Bolted outside a hand truck's right rail, seen from the handle, this part locks the handle square to the deck. From the handle's 15.9 mm pivot pin, M6 screws sit 38 mm ahead and behind; a 12 mm bar on the handle rises from below to its place 28 mm behind and 73 mm below, pressing up with 860 N and along the rail with 1 kN; and a 25 mm grab tube passes through 72 mm behind and 55 mm below. The handle's 33.7 mm sleeve, its axis 30 mm outside the mounting face, must stop upright yet swing its top 90 degrees rearward, which lays the 28 mm leg inside it forward along the rail. It is used outdoors; 3,000 a year.

One bent plate can hold the bar, stop the sleeve and carry the grab tube. I laser-cut it from 3 mm S235, bend two flanges on the brake and zinc plate it.

The bar seats in a 12.4 mm notch, open below. At 1 kN the notch's side sees 1,000 / (12 x 3) = 28 MPa. Until it is stopped, the sleeve can lean only with its foot forward, so the long ramp into the notch is on the front side.

The top flange is 36 mm wide and reaches past the sleeve's axis. Its rear edge, 16.85 mm ahead of the pin, meets the upright sleeve. Its underside is 0.8 mm above the sleeve when that lies flat.

The front flange stiffens the edge. It is 14 mm wide, because the leg passes 16 mm from the mounting face. The grab tube's hole is 25.3 mm.

The part in CadQuery (millimetres):

```python
"""Right lock plate."""

import cadquery as cq

PLATE = 3
M6_HOLE = 6.6
DECK = 272
RAIL_H = 38
RAIL_Z = DECK - RAIL_H / 2
FILLER_TO = 59
BAR_Z = 180
BAR_BEHIND = 28
BAR_D = 12
SLEEVE_D = 33.7
TRUNNION_HOLE = 16.25
LOCK_BOLT, LOCK_FRONT, LOCK_FOOT, LOCK_FLANGE, LOCK_STOP = 38, -54, -93, 14, 36
GRAB_AT = (72, -55)
GRAB_D = 25


def outline(*corners):
    """A face from corners (x, y) or (x, y, radius)."""
    points = [c[:2] for c in corners]
    face = cq.Sketch().polygon(points + points[:1])
    for x, y, radius in (c for c in corners if len(c) == 3):
        face = face.reset().vertices(cq.selectors.NearestToPointSelector((x, y, 0))).fillet(radius)
    return face.reset()


def angle_section(height, t=PLATE):
    """A flange bent up from a plate; the origin is the outer corner."""
    return outline((0, 0, 2 * t), (3 * t, 0), (3 * t, t), (t, t, t), (t, height), (0, height))


FILLER_HOLES = [(M6_HOLE, -LOCK_BOLT), (TRUNNION_HOLE, 0), (M6_HOLE, LOCK_BOLT)]


def make_left_lock_plate():
    """Origin: the sleeve's pivot; Z points outward. The edge of the top flange stops the sleeve square to the deck; a ramp leads the latch bar into its notch."""
    top, front, stop = SLEEVE_D / 2 + 0.8 + PLATE, LOCK_FRONT + 2 * PLATE, -SLEEVE_D / 2
    bar, notch = BAR_Z - RAIL_Z, BAR_D / 2 + 0.2
    rear, corner = GRAB_AT[0] + 21, top - 3 * PLATE
    profile = outline(
        (front, LOCK_FOOT), (-2, LOCK_FOOT, 10), (BAR_BEHIND - notch, bar - 8, 3), (BAR_BEHIND - notch, bar - 0.2), (BAR_BEHIND + notch, bar - 0.2),
        (BAR_BEHIND + notch, bar - 10, 5), (BAR_BEHIND + notch + 5, LOCK_FOOT, 4), (rear, GRAB_AT[1] - 17, 20), (rear, GRAB_AT[1] + 17, 20),
        (FILLER_TO - 4, -26, 10), (FILLER_TO - 4, top - 2, 8), (stop + 4, top - 2, 2), (stop + 4, corner, 1.5),
        (front + 4, corner), (front + 4, corner - 4, 1.5), (front, corner - 4),
    )
    plate = (
        cq.Workplane("XY")
        .placeSketch(profile)
        .extrude(PLATE)
        .moveTo(BAR_BEHIND, bar - 0.2)
        .circle(notch)
        .cutBlind(PLATE)
        .moveTo(*GRAB_AT)
        .circle(GRAB_D / 2 + 0.15)
        .cutBlind(PLATE)
    )
    for diameter, x in FILLER_HOLES:
        plate = plate.moveTo(x, 0).circle(diameter / 2).cutBlind(PLATE)

    front_flange = (
        cq.Workplane(cq.Plane((LOCK_FRONT, corner - 4, 0), (1, 0, 0), (0, -1, 0)))
        .placeSketch(angle_section(LOCK_FLANGE))
        .extrude(corner - 4 - LOCK_FOOT)
    )
    top_flange = (
        cq.Workplane(cq.Plane((stop, top, 0), (0, -1, 0), (-1, 0, 0)))
        .placeSketch(angle_section(LOCK_STOP))
        .extrude(stop - front - 4)
        .edges("|Y").edges(">Z").edges("<X")
        .fillet(20)
    )
    return plate.union(front_flange).union(top_flange)


result = make_left_lock_plate().mirror("XY")
```
